Design the travelling nut that holds the foot of a gas spring in a monitor arm.

- Datum: the crossing of the nut's pivot axis and the adjusting screw's axis, which are square to each other.
- Screw: M6 × 1. The nut may take 10 mm of its length. Its thread runs out 1 mm above the collar that ends the nut's travel.
- Two fixed rails run parallel to the screw, 4.6 mm behind its axis, about 11 mm wide overall.
- The spring's fork has two prongs with 10 mm holes, 12 mm apart inside and 16 mm outside. It swings on the nut as the arm moves.
- Side room: 17.6 mm between passing steel ears.
- Load: up to about 780 N from the fork (680 N of gas force with the spring pushed in, and 100 N from its brake), onto the rails and, near the ends of the arm's lift, with up to about 0.5 kN along the screw.
- Greased; indoors; 20,000 a year.

One short round bar does all three jobs. Its ends are the fork's pivots, its middle is the nut, and a flat on its back rides on the rails.

The bar is 9.94 mm in diameter and 16 mm long, flush with the fork and 0.8 mm clear of the ears on each side. The flat is 12 mm long, so it covers the rails but leaves 2 mm of full round at each end for the prongs. There, inside the 0.3 mm end chamfers, 780 N over two areas of 1.7 × 9.9 mm is about 23 MPa, fine with grease. The flat lies 4.55 mm from the axis, 0.05 mm off the rails, and keeps the nut from turning with the screw.

The M6 hole is countersunk to 7 mm on the collar's side, where the screw's thread runs out.

It is turned from 11SMnPb30, which cuts and taps cleanly, then milled, tumbled and zinc plated.

The part in OpenSCAD (millimetres):

```openscad
// Slider. A trunnion nut along y: its flat rides on the rails, its ends carry the spring fork

$fn = 96;

LEAD_D = 6;
RAIL = 4.6;
SLIDER_D = 10;
SLIDER_L = 16;
SLIDER_FLAT = 12;
SLIDER_SINK = 7;
SLIDER_CHAMFER = 0.3;

module flat() {
    translate([0.05 - RAIL - SLIDER_D, -SLIDER_FLAT / 2, -SLIDER_D / 2])
        cube([SLIDER_D, SLIDER_FLAT, SLIDER_D]);
}

module trunnion() {
    r = SLIDER_D / 2 - 0.03;
    rotate([90, 0, 0])
        hull() {
            cylinder(h = SLIDER_L, r = r - SLIDER_CHAMFER, center = true);
            cylinder(h = SLIDER_L - 2 * SLIDER_CHAMFER, r = r, center = true);
        }
}

module slider() {
    difference() {
        trunnion();
        flat();
        // M6, sunk over the thread's run-out
        cylinder(h = SLIDER_D, d = LEAD_D, center = true);
        translate([0, 0, -SLIDER_D / 2])
            cylinder(h = SLIDER_SINK / 2, d1 = SLIDER_SINK, d2 = 0);
    }
}

slider();
```
